- Closes the cable window in a robot's base and carries its four connectors and a switch; 1,000 a year.
- Datum: the window's centre, x across, y up. The window is 52.8 × 28.8 mm to a depth of 2.5 mm, where the 2 mm thick nuts lie, and 52 × 28 mm beyond; everything behind the panel must fit in it.
- Housing: flat seat 67 mm wide, ending 18.6 mm above and 26.6 mm below centre. M2 threads at x ±30.5, y ±15. A seal groove round the window reaches 58.4 × 34.4 mm.
- Two M12 fittings with nuts 14 mm across flats, and two M8 fittings with 10 mm nuts.
- One network jack: flange 19 × 26 mm behind the panel; nose 13.4 × 11 mm, 3 mm long, to end flush outside; M2 threads 8.75 mm above and below its centre.
- Plugs are pulled by hand. Splashing water, 0 to 45 °C.

The window decides the layout. In one row the jack's flange and the four nuts need 19 + 2 × 16.2 + 2 × 11.5 = 74 mm over their corners, and there are 52.8. So the jack stands at the left, and beside it are two columns, each an M12 above or below an M8. A column is 27.7 mm high, which fits in 28.8; two M12 nuts would take 32.3. The larger fittings sit low in one column and high in the other, so that their nuts clear each other.

The panel is 3 mm thick, so the jack's nose ends flush. At 66 × 37 mm it covers the seal groove by 3.8 mm at the sides and 1.3 mm above and below.

A flat plate with large openings suits laser cutting, and 5052 sheet stands up to damp. The connector openings have 0.2 to 0.4 mm of play. The six 2.4 mm screw holes are drilled in a jig. The panel is then tumbled and painted.

The part in CadQuery (millimetres):

```python
"""Connector panel."""

import cadquery as cq

CLEAR = {2: 2.4, 2.5: 2.9, 3: 3.4, 4: 4.5, 5: 5.5, 6: 6.6}  # ISO 273
PANEL = (66, 37)
PANEL_T = 3
PANEL_SCREWS = (61, 30)
NETWORK_AT = (-15, 0)
INLET_AT = (18, -6)
SWITCH_AT = (3, 6)
STOP_AT = (1, -8)
JACK_SCREWS = 17.5
SIGNALS_AT = (19.5, 8)
JACK_NOSE = (13.4, 11)


def jack_screws():
    return [(NETWORK_AT[0], NETWORK_AT[1] + side * JACK_SCREWS / 2) for side in (1, -1)]


network = (
    cq.Workplane("XY")
    .box(JACK_NOSE[0] + 0.4, JACK_NOSE[1] + 0.4, PANEL_T, centered=(True, True, False))
    .edges("|Z")
    .fillet(1)
    .translate((*NETWORK_AT, 0))
)

panel = (
    cq.Workplane("XY")
    .box(*PANEL, PANEL_T, centered=(True, True, False))
    .edges("|Z")
    .fillet(2)
    .cut(network)
    .faces(">Z")
    .workplane(origin=(0, 0, PANEL_T))
    .pushPoints([INLET_AT, SWITCH_AT])
    .hole(2 * 6.1)
    .pushPoints([STOP_AT, SIGNALS_AT])
    .hole(2 * 4.1)
    .rarray(*PANEL_SCREWS, 2, 2)
    .hole(CLEAR[2])
    .pushPoints(jack_screws())
    .hole(CLEAR[2])
)

result = panel
```
